We need the piece that lifts the arm's guide off the base plate of a stereotaxic frame. The guide's underside must sit 28.5 mm above the plate, parallel to it. Take the centre of the foot as datum, x across and y along the guide. Two M6 screws come up through the plate at x 0, y ±12.5 and thread into the guide. Two 4 mm dowels, at (8, -6) and (-8, 6), run from the plate into the guide and square it. The guide covers x -40 to 12 and y -24.5 to 18.5; stay under it. A hand on the arm plus its overhanging weight can put 5 N m on the foot, in any direction. Saline and alcohol get on it. 300 a year.

Everything that locates the guide passes straight through this piece, so it can be a plain block: 24 x 37 x 28.5 mm, milled from 6061 aluminium bar and anodised. The top and bottom faces matter most, because they set the guide's height and level.

The screws lie 12 mm from the long edges. Tipping over such an edge, 5 N m pulls 5000 / 12 = 420 N, shared by two M6 screws, which is light work for them. The 37 mm length gives more leverage the other way.

The screw holes are 6.6 mm for clearance. The dowel holes are 4.02 mm, so the block slides over pins already pressed into the plate and still sits close on them. The 24 mm width leaves 2 mm of wall outside each dowel.

The model, in CadQuery:

```python
"""Riser."""

import cadquery as cq

CLEAR = {2: 2.4, 2.5: 2.9, 3: 3.4, 4: 4.5, 5: 5.5, 6: 6.6}
CLOSE = 0.02  # fits that locate
RISER_HOLES = (62, 87)
RISER_W, RISER_L, RISER_H = 24, 37, 28.5
DOWEL_D = 4
DOWEL_AT = ((8, -6), (-8, 6))

riser = (
    cq.Workplane("XY")
    .box(RISER_W, RISER_L, RISER_H, centered=(True, True, False))
    .faces(">Z")
    .workplane(origin=(0, 0, RISER_H))
    .pushPoints([(0, y - sum(RISER_HOLES) / 2) for y in RISER_HOLES])
    .hole(CLEAR[6])
    .pushPoints(DOWEL_AT)
    .hole(DOWEL_D + CLOSE)
)

result = riser
```
